Please design the locator that fixes the position of a 21.5 kg steel plate on a welding table. It stands in a seat with a 14 H7 socket, 6 mm deep, and must stay there when the plate is lifted off. With the seat's top as datum, the plate's hole is 12 H7 between 4 and 12 mm up, and opens out to 20 mm below that.

An M8 countersunk screw passes down the same axis and clamps the plate. Its head tapers to 8 mm at 10 mm above the seat, and must never rest on the locator. Plates are turned over from time to time, in a dusty shop. We use 12,000 a year.

Since the screw shares the axis, the locator is a hollow sleeve with an 8.4 mm bore. Its foot is 14.04 mm, a press fit in the 14 H7 socket. The nose is 11.98 mm, which slips into the plate with 0.02 to 0.04 mm of play. The two diameters also stop anyone from fitting it upside down.

The nose stands 9.5 mm above the seat. That guides the plate over about 5 mm of its straight hole and ends 0.5 mm below the screw's taper, so the screw pulls on the plate alone. Both ends have a 0.4 mm lead-in.

At 12,000 a year a stepped sleeve suits turning from bar on an automatic lathe; the dies for cold heading would pay only at far larger numbers. I use 16MnCr5, case hardened and ground, so that plates dropped over it don't wear the nose.

The model, in CadQuery:

```python
"""Bushing. The underside of its foot lies on z = 0, so the seat's top is at z = 6."""

import cadquery as cq

MOUNT_D = 12
BUSH_L, BUSH_SUNK, BUSH_BORE, BUSH_LEAD = 15.5, 6, 8.4, 0.4
BUSH_SOCKET = 14  # H7
BUSH_FOOT_D, BUSH_NOSE_D = BUSH_SOCKET + 0.04, MOUNT_D - 0.02

bushing = (
    cq.Workplane("XY")
    .circle(BUSH_FOOT_D / 2)
    .extrude(BUSH_SUNK)  # pressed into the seat
    .faces(">Z")
    .workplane(origin=(0, 0, 0))
    .circle(BUSH_NOSE_D / 2)
    .extrude(BUSH_L - BUSH_SUNK)  # slips into the plate
    .faces("<Z or >Z")
    .edges()
    .chamfer(BUSH_LEAD)
    .faces(">Z")
    .workplane(origin=(0, 0, 0))
    .hole(BUSH_BORE)
)

result = bushing
```
